Each spray head of our boom swivels on a stub that also feeds it. Ten a machine, 300 a year. Distances are from the riser's axis.

The riser is a stainless tube, 14 mm outside, with a 5 mm port toward the stub. The head's hub lies from 32 to 50 mm out. Its bore is 14 mm for the first 12 mm, then narrows through a cone to 12 mm. Its inlet is at 41 mm. O-rings 11 x 1.5 and 9 x 1.5 seal it on either side of the inlet. A wave spring, 0.7 mm high at 300 N, presses the head inward; behind it come a 4 mm washer and an M8 dome nut.

Liquid is at 15 bar and may be aggressive. The head is turned by hand and must stay where it is put. The nut must never be wetted from inside.

The stub is welded to a stainless riser and meets the same liquid, so it is 304, turned from bar. Its 20 mm body has a 14.1 mm cross hole for the riser and ends in a shoulder at 32 mm, against which the spring presses the head.

The barrel steps from 13.9 to 11.9 mm at 39 mm. Past the step a ring-shaped space is left in the head's wide bore, and a 2.5 mm hole at 41 mm feeds it at any angle. Grooves at 35.5 and 47 mm squeeze the O-rings by a fifth. The liquid pushes the head outward with 1.5 MPa x 41 mm² = 61 N, well below the spring's 300 N.

The passage is drilled from the back, 8 and then 5 mm, and stops just past the feed hole; a plug is welded in behind. So the M8 stud is solid and its nut stays dry. The barrel ends at 50.7 mm, where the washer seats and sets the spring's 0.7 mm.

CAD program (CadQuery, mm):

```python
"""Head tee."""

from math import radians, tan
import cadquery as cq

TUBE_D = 14
PORT = 5
TEE_D = 20
TEE_FACE = 32
WAVE_GAP = 0.7
HEAD_FLATS = 18
HEAD_OFFSET, BARREL_END = TEE_FACE + HEAD_FLATS / 2, TEE_FACE + HEAD_FLATS + WAVE_GAP
STUD_D = 8
STUD_END = 63
TEE_HOLE = TUBE_D + 0.1
HEAD_PORT = 2.5
HEAD_HOLE = 14
HEAD_SEAT = 12
BARREL_D, BARREL_NOSE, GROOVE_W, GROOVE_DEPTH, SEAL_Z = HEAD_HOLE - 0.1, HEAD_SEAT - 0.1, 2, 1.15, (HEAD_OFFSET - 5.5, HEAD_OFFSET + 6)
TEE_BACK, TEE_BORE = 10, 8  # the passage is drilled from the back and shut there by a welded plug; the stud is solid
EDGE = 0.7
STEP_Z = HEAD_OFFSET - 2
STEP_EDGE = (BARREL_D - BARREL_NOSE) / 4


def spun(corners):
    """A half section (r, z) revolved about the z axis."""
    return cq.Workplane("XZ").polyline(corners).close().revolve(360, (0, 0, 0), (0, 1, 0))


def drilled(d, depth):
    """A blind hole from the back, with its point."""
    end = depth - TEE_BACK
    return spun([(0, -TEE_BACK - 2), (d / 2, -TEE_BACK - 2), (d / 2, end), (0, end + d / 2 * tan(radians(31)))])


def groove(d, z):
    """The corners of a seal groove in a barrel of that diameter."""
    low, high, bottom = z - GROOVE_W / 2, z + GROOVE_W / 2, d / 2 - GROOVE_DEPTH
    return [(d / 2, low), (bottom, low), (bottom, high), (d / 2, high)]


# Edges are chamfered, except beside grooves.
outline = [
    (0, -TEE_BACK),
    (TEE_D / 2 - EDGE, -TEE_BACK),
    (TEE_D / 2, -TEE_BACK + EDGE),
    (TEE_D / 2, TEE_FACE - EDGE),
    (TEE_D / 2 - EDGE, TEE_FACE),
    (BARREL_D / 2, TEE_FACE),
    *groove(BARREL_D, SEAL_Z[0]),
    (BARREL_D / 2, STEP_Z - STEP_EDGE),
    (BARREL_D / 2 - STEP_EDGE, STEP_Z),
    (BARREL_NOSE / 2, STEP_Z),
    *groove(BARREL_NOSE, SEAL_Z[1]),
    (BARREL_NOSE / 2, BARREL_END - EDGE),
    (BARREL_NOSE / 2 - EDGE, BARREL_END),
    (STUD_D / 2, BARREL_END),
    (STUD_D / 2, STUD_END - EDGE),
    (STUD_D / 2 - EDGE, STUD_END),
    (0, STUD_END),
]

result = (
    spun(outline)
    .cut(drilled(TEE_BORE, TEE_BACK + TEE_FACE - 6))
    .cut(drilled(PORT, TEE_BACK + HEAD_OFFSET + 2))
    .cut(cq.Workplane("XZ").circle(TEE_HOLE / 2).extrude(TEE_D, both=True))
    .cut(cq.Workplane("XZ").center(0, HEAD_OFFSET).circle(HEAD_PORT / 2).extrude(TEE_D, both=True))
)
```
